Design the plate that holds 24 test tubes, 13 mm in diameter, upright under fixed needles inside a glass tank, at 500 a year. The needles hang in two rows 35 mm apart, twelve to a row at 20 mm pitch, and each tube must stay, at this plate, within 3 mm of its needle's nominal axis lengthwise and crosswise; the tank's walls do the locating and are 252.8 x 72.8 mm apart at the plate's underside, give or take the 1 per cent by which pressed glass strays. It slides by gloved hand on three 10 mm posts, which stand on a loose base in the tank at (-100, 4), (0, -4) and (100, 4) mm from the centre of the needle grid, y to the back, between clips that leave 8.1 mm of height, or 8.6 mm with the upper ones raised in their grooves, while the tubes' bottoms rest in a second plate below and water, alcohols or acetonitrile may drip on it.

What matters is where the tubes stand, and the glass sets that. A plate of 248 x 68 mm would have 2.4 mm a side to the walls, and a 13.5 mm hole gives a 13 mm tube 0.25 mm, so in a tank of nominal size a tube would stray at the plate by 2.65 mm at most along either axis, inside the 3 allowed. But a tank 1 per cent over size is 255.3 x 73.5 mm there, and its walls would let a tube stray by 3.9 mm lengthwise, 0.9 mm too much, and by 3.0 mm crosswise, with nothing to spare. One longer plate can't serve every tank: the longest needs at least 249.8 mm, and the shortest, 250.3 mm inside, would leave that only 0.5 mm in all for routing and for PP's growth in warmth.

So the plate is 69 mm wide and comes in two lengths: 248 mm for tanks up to 252.8 mm long inside at its height, and 251 mm for longer ones. Each tank is measured there to pick its plate. A tube then strays by 2.65 mm at most lengthwise and 2.5 mm crosswise. The tightest fits are 0.9 mm a side lengthwise, for the long plate in a tank just over 252.8 mm, and 1.5 mm crosswise, in a tank 1 per cent under size. The program builds either length from the tank's, TANK_L, and is set to the nominal tank.

PP stands the solvents and does not scratch the tank. The plate is flat with through holes, so it is routed from 8 mm sheet, which leaves 0.1 mm of play between the clips. Sheet can be about 0.3 mm over thickness; the upper clips then rise in their grooves, which have 0.5 mm to give.

The post holes are 10.6 mm, 0.3 mm a side, so the plate slides without jamming while the walls keep it in place. Two 18 mm holes on the centreline, 40 mm either side of the middle, take a gloved finger for moving it.

Tube holes in a row have 6.5 mm between them; the narrowest web, beside a finger hole, is 4.4 mm. Every hole has a 0.5 mm chamfer on top, which guides the tubes in.

The part in build123d (millimetres):

```python
"""Tube plate."""

from build123d import *

COLUMNS, PITCH, ROW_GAP = 12, 20, 35
BREAK = 0.5  # chamfer on top of every hole
TANK_L = 252.8  # inside, at this plate's height; measured on each tank, as pressed glass strays by 1 per cent
RACK_L = 248 if TANK_L <= 252.8 else 251  # two lengths keep the tubes within 3 mm in every tank
RACK_W, RACK_T, RACK_R = 69, 8, 6  # the glass walls locate the plates, and so the tubes under the needles
CUT_X, CUT_DEPTH = 74, 9.5  # front cut-away of the plates below; this plate has none
TUBE_HOLE = 13.5  # also takes standard 13 x 100 tubes
FINGER_D = 18
FINGER_X = 40
POST_X = 100
POST_Y = 4
POST_HOLE = 10.6
GRID = [((i - (COLUMNS - 1) / 2) * PITCH, side * ROW_GAP / 2) for side in (-1, 1) for i in range(COLUMNS)]
POSTS = [(-POST_X, POST_Y), (0, -POST_Y), (POST_X, POST_Y)]
CUT = Mode.SUBTRACT


def ends(part, which):
    """The edges at the lowest (0) or highest (-1) end."""
    return part.edges().group_by(Axis.Z)[which]


def rack_outline(cut_away):
    with BuildSketch() as outline:
        Rectangle(RACK_L, RACK_W)
        if cut_away:
            Polygon((CUT_X - CUT_DEPTH, -RACK_W / 2), (RACK_L / 2, -RACK_W / 2), (RACK_L / 2, CUT_DEPTH - RACK_W / 2), (CUT_X, CUT_DEPTH - RACK_W / 2), align=None, mode=CUT)
        fillet(outline.vertices(), RACK_R)
    return outline.sketch


with BuildPart() as plate:
    extrude(rack_outline(False), RACK_T)
    with Locations(*POSTS):
        Hole(POST_HOLE / 2)
    with GridLocations(2 * FINGER_X, 0, 2, 1):
        Hole(FINGER_D / 2)
    with Locations(*GRID):
        Hole(TUBE_HOLE / 2)
    chamfer([e for e in ends(plate, -1).filter_by(GeomType.CIRCLE) if e.is_closed], BREAK)

result = plate.part
```
